A robot's forearm is open on both sides, and the same cover must fit either, turned half round; that makes 800 a year. Measure back from the wrist's pivot axis and outward from the forearm's centre plane. The seat lies 52 mm out. It ends in a half circle 89 across round the pivot, is 96 high at the rear, and ends there about 245 back. There is an M4 thread 53 back on the centreline, and a 4 mm dowel 235 back that stands 4 proud. On one side two belt pulleys, at 0 and 145.5 back, reach 67 out and are up to 38 across. Their belt's teeth pass the M4 thread 13.6 mm above and below the centreline. Screw heads round the pivot, on a 74 mm circle, reach 55 out. On the other side, leads reach 66 out. The cover keeps out splashes.

One shape for both sides means one pattern, so the cover is symmetrical about its centreline and has room for the pulleys even where only leads run. It is sand cast in A356 with a nominal 4 mm wall, milled and painted.

The face stands 71.5 mm out. Two round pockets milled to 68.3 mm clear the pulleys by 1.3 mm and leave about 3 mm of wall. A shallow ring round the pivot, milled to 55.8 mm, clears the screw heads.

A single M4 screw holds the cover, sunk in a recess with 9 mm of metal under its head. A land 17 mm across under it keeps the far end down, and the dowel in a 4.1 mm hole stops the cover from turning. The recess stands between the two runs of the belt, so the outside of its well is milled to 11 mm from the centreline, 2.6 mm from the teeth. The rim is set back 0.9 mm for a 1.5 mm foam gasket.

CAD program (CadQuery, mm):

```python
"""Forearm cover. The wrist's pivot axis is at x = 438, and back is -x; y runs outward from the forearm's centre plane, and the centreline is at z = 0."""

import math
import cadquery as cq

FOREARM = 438
Y = cq.Vector(0, 1, 0)
STOCK, PRINT = 2, 12  # on faces that are machined, and of a cover's core
COVER_WALL = 4
SEAM = 0.9


def polar(centre, r, angle):
    return centre[0] + r * math.cos(math.radians(angle)), centre[1] + r * math.sin(math.radians(angle))


def arc(centre, r, start, end):
    """Points of an arc, for an outline."""
    steps = math.ceil(abs(end - start) / 25)
    return [polar(centre, r, start + (end - start) * k / steps) for k in range(steps + 1)]


def outline(points, soft=(0, -1), count=48):
    """A smooth side view through (x, z) points, anticlockwise: each station with its outward normal and the way its soft end is drawn out."""
    line = cq.Edge.makeSpline([cq.Vector(x, 0, z) for x, z in points], periodic=True)
    soft = cq.Vector(soft[0], 0, soft[1]).normalized()
    normals = [Y.cross(line.tangentAt(k / count)) for k in range(count)]
    return [(line.positionAt(k / count), n, soft * max(n.dot(soft), 0) ** 2) for k, n in enumerate(normals)]


def contour(line, y, inset, stretch=0, sink=0):
    """The outline at level y, set in; its soft end is stretched along the link and sunk in y."""
    points = [p - n * inset + end * stretch + Y * (y - sink * end.Length) for p, n, end in line]
    half = len(points) // 2
    ways = [((points[k + 1] - points[k - 1]) * 8 - (points[k + 2] - points[k - 2])) * (1 / 12) for k in (0, half)]
    runs = ((points[:half + 1], ways), (points[half:] + points[:1], ways[::-1]))
    return cq.Wire.assembleEdges([
        cq.Edge.makeSpline(run, tangents=ends, parameters=list(range(half + 1)), scale=False) for run, ends in runs
    ])


def slab(line, *runs):
    """A solid across y through levels (y, inset, stretch, sink). Each run of levels is one smooth face, and runs meet in a crease."""
    wires = [[contour(line, *level) for level in run] for run in runs]
    # a side has four edges, and an end cap only the two of its contour
    sides = [face for run in wires for face in cq.Solid.makeLoft(run).Faces() if len(face.Edges()) == 4]
    ends = [cq.Face.makeFromWires(wire) for wire in (wires[0][0], wires[-1][-1])]
    solid = cq.Solid.makeSolid(cq.Shell.makeShell([ends[0], *sides, ends[1]])).fix()
    return cq.Workplane(obj=solid)


def cone(start, way, d0, d1, length):
    return cq.Workplane(obj=cq.Solid.makeCone(d0 / 2, d1 / 2, length, cq.Vector(*start), way))


def bore(x, floor, d, length):
    """A round cutter from its floor down toward the seam."""
    return cq.Workplane(cq.Plane((x, floor, 0), (0, 0, -1), (0, -1, 0))).circle(d / 2).extrude(length)


CLEAR = {3: 3.4, 4: 4.5, 5: 5.5, 6: 6.6}
POINT = math.tan(math.radians(20))
BOTH = (1, -1)


def centres(pitch, motor_teeth, gear_teeth, belt_length):
    """Centre distance of a timing belt stage (HTD)."""
    a, b = (teeth * pitch / (2 * math.pi) for teeth in (motor_teeth, gear_teeth))
    free = belt_length - math.pi * (a + b)
    return round((free + math.sqrt(free ** 2 - 8 * (b - a) ** 2)) / 4, 1)


J5_FLANGE_D = 80
J5_STAGE = (3, 36, 30, 390)
J5_MOTOR_X = FOREARM - centres(*J5_STAGE)
FORK_R = 44.5
FORE_SEAM = 52
FORE_CREASE = 59
FORE_FACE = 71.5
FORE_LINE = outline([*arc((FOREARM, 0), FORK_R, -100, 100), (395, 40), (350, 39), (300, 42.5), *arc((240, 0), 48, 80, 280), (300, -42.5), (350, -39), (395, -40)], soft=(-1, 0), count=56)
RECESS_X, RECESS, RECESS_FLOOR = 385, (20, 18), 61
FURROW, FURROW_R, FURROW_DEEP = ((205, 27), (430, 19)), 4, 0.8  # along each edge of the cover's face, from (x, z) to (x, z)
FORE_DOWEL_X = 203
FORE_LANDS, PULLEY_ROOM = [(RECESS_X, 17), (FORE_DOWEL_X, 8)], 68.3  # the wide land under the one screw holds the cover's far end down
BELT_ROOM = (20, 11, 21, 67)  # milled beside the screw's well, where the J5 belt's teeth run past: half length, from and to in z, and its floor


def well(grow, y0, y1):
    """The recess for the cover's screw."""
    long, high = RECESS
    sections = [
        cq.Sketch().rect(long + 2 * g, high + 2 * g).vertices().fillet(5 + g).moved(cq.Location((0, 0, -y)))
        for y, g in ((y0, grow - 1.5), (y1, grow + 0.3))
    ]
    return cq.Workplane("XZ", origin=(RECESS_X, 0, 0)).placeSketch(*sections).loft()


def furrow(way):
    """It runs out in the cover's rear slope, and tapers off toward the wrist."""
    start, end = (cq.Vector(x, FORE_FACE + FURROW_R - FURROW_DEEP, way * z) for x, z in FURROW)
    along = end - start
    long = along.Length
    return (
        cq.Workplane(cq.Plane(start, along, along.cross(Y)))
        .polyline([(0, 0), (0, FURROW_R), (long - 30, FURROW_R), (long, FURROW_R - FURROW_DEEP - 0.3), (long, 0)])
        .close()
        .revolve(360, (0, 0), (1, 0))
    )


def forearm_cover_skin():
    dome = slab(FORE_LINE, [(FORE_SEAM - STOCK, 0.55), (FORE_CREASE, 0.8, 0, 4)], [(FORE_CREASE, 0.8, 0, 4), (66.5, 7, -8, 2), (FORE_FACE, 17, -22)])
    dome = dome.cut(well(0, RECESS_FLOOR, FORE_FACE + 2))
    for way in BOTH:
        dome = dome.cut(furrow(way))
    return dome


def forearm_cover_core():
    start, wall = FORE_SEAM - STOCK, COVER_WALL
    room = slab(FORE_LINE, [(start - PRINT, wall + 0.3), (FORE_CREASE - 2, wall + 0.8, -2, 4)], [(FORE_CREASE - 2, wall + 0.8, -2, 4), (66.5 - wall + 0.5, 9, -9, 2), (FORE_FACE - wall, 18, -22)])
    return (
        room.cut(well(wall, RECESS_FLOOR - wall, FORE_FACE))
        .cut(cone((RECESS_X, start, 0), Y, FORE_LANDS[0][1] + 1.5, FORE_LANDS[0][1] + 2, 8))
        .cut(cone((FORE_DOWEL_X - 3, start, 0), Y, 21, 22, 20))
    )


def forearm_cover_features():
    """The cutters that machine the casting, in order."""
    # A cover is drawn down on its round lands; its rim stands back by the seam, for the gasket.
    lands = cq.Workplane("XZ", origin=(340, FORE_SEAM, 0)).rect(320, 116).extrude(8)
    rim = cq.Workplane("XZ", origin=(0, FORE_SEAM + SEAM, 0)).moveTo(340, 0).rect(320, 116)
    for x, d in FORE_LANDS:
        rim = rim.moveTo(x, 0).circle(d / 2)
    rim = rim.extrude(SEAM + 1)

    pulley_rooms = [bore(x, PULLEY_ROOM, d, 2.01) for x, d in ((FOREARM, 38), (J5_MOTOR_X, 44))]
    # room for the reducer's screws
    screw_room = bore(FOREARM, FORE_SEAM + 3.8, J5_FLANGE_D + 1.5, 3.81)

    half, near, far, floor = BELT_ROOM
    belt_rooms = [
        cq.Workplane("XZ", origin=(RECESS_X, floor, way * (near + far) / 2))
        .rect(2 * half, far - near)
        .extrude(floor - FORE_SEAM)
        .edges("|Y")
        .fillet(4.5)
        for way in BOTH
    ]

    screw = bore(RECESS_X, RECESS_FLOOR + 1, CLEAR[4], RECESS_FLOOR + 1 - FORE_SEAM + 0.01)
    r, depth = 4.1 / 2, 4.5
    dowel = (
        cq.Workplane("XY", origin=(FORE_DOWEL_X, FORE_SEAM, 0))
        .polyline([(0, -0.01), (r, -0.01), (r, depth), (0, depth + r * POINT)])
        .close()
        .revolve(360, (0, 0), (0, 1))
    )
    return [lands, rim, *pulley_rooms, screw_room, *belt_rooms, screw, dowel]


def make_forearm_cover():
    """A casting: its outside, less its core, machined."""
    part = forearm_cover_skin().cut(forearm_cover_core(), clean=False)
    for feature in forearm_cover_features():
        part = part.cut(feature, clean=False)
    return part


result = make_forearm_cover()
```
